A take-out robot stands on a moulding press on a hollow riser. This part is one of the riser's two long walls.

- It stands between a foot plate and a top flange whose facing surfaces are 511 mm apart.
- Two end walls, each 8 mm thick, meet its inner face; their outer faces lie 350 mm either side of its middle.
- Outside ribs, 8 mm thick, meet it at ±130 and ±346 mm from the middle.
- The robot bends the riser in this wall's plane with up to 21 kN m, braking included.
- The riser must be stiff, since its lean is magnified at the arm.
- Indoor press hall, some oil mist.
- 240 a year.

The wall has to join two flat plates and carry bending in its own plane, so a plain rectangle of 700 x 511 mm does the whole job. It is laser cut from 8 mm S235, which welds readily to the plates around it.

Taking the two long walls alone, the section modulus is 2 x 8 x 700² / 6 = 1.31 million mm³. The 21 kN m then gives 16 MPa. That is low for S235, and it leaves the riser stiff.

The 700 mm length ends flush with the end walls' outer faces, so each corner can be welded from outside. There are no holes or bends: the seats that need accuracy are on the foot and flange and are machined after welding.

CAD program (build123d, mm):

```python
"""Riser side."""

from functools import cache
from build123d import *

Y = Vector(0, 1, 0)


def both(size):
    return -size / 2, size / 2


FLANGE_STOCK = 3  # on a flange's seat, milled away after welding
RISER_H = 555
RISER_L = 700
RISER_WALL = 8
FLANGE_T = 25 - FLANGE_STOCK
RIB_H = RISER_H - 2 * FLANGE_T


def outline(*corners):
    """A sketch through corners (u, v), or (u, v, radius) where they are rounded."""
    with BuildSketch() as sketch:
        Polygon(*[corner[:2] for corner in corners], align=None)
        for corner in corners:
            if len(corner) > 2:
                fillet(sketch.vertices().sort_by_distance((*corner[:2], 0))[0], corner[2])
    return sketch.sketch if sketch.sketch.faces()[0].normal_at().Z > 0 else Sketch([-sketch.sketch.faces()[0]])


def extrude_y(sketch, y, mode=Mode.ADD):
    """Extrudes a sketch in x and z from one y to another."""
    extrude(Plane.XZ.offset(-y[0]) * sketch, amount=y[1] - y[0], dir=Y, mode=mode)


def rectangle(u, v, radius=0):
    corner = (radius,) if radius else ()
    return outline((u[0], v[0], *corner), (u[1], v[0], *corner), (u[1], v[1], *corner), (u[0], v[1], *corner))


@cache
def make_riser_side():
    with BuildPart() as side:
        extrude_y(rectangle(both(RISER_L), (0, RIB_H)), both(RISER_WALL))
    return side.part


result = make_riser_side()
```
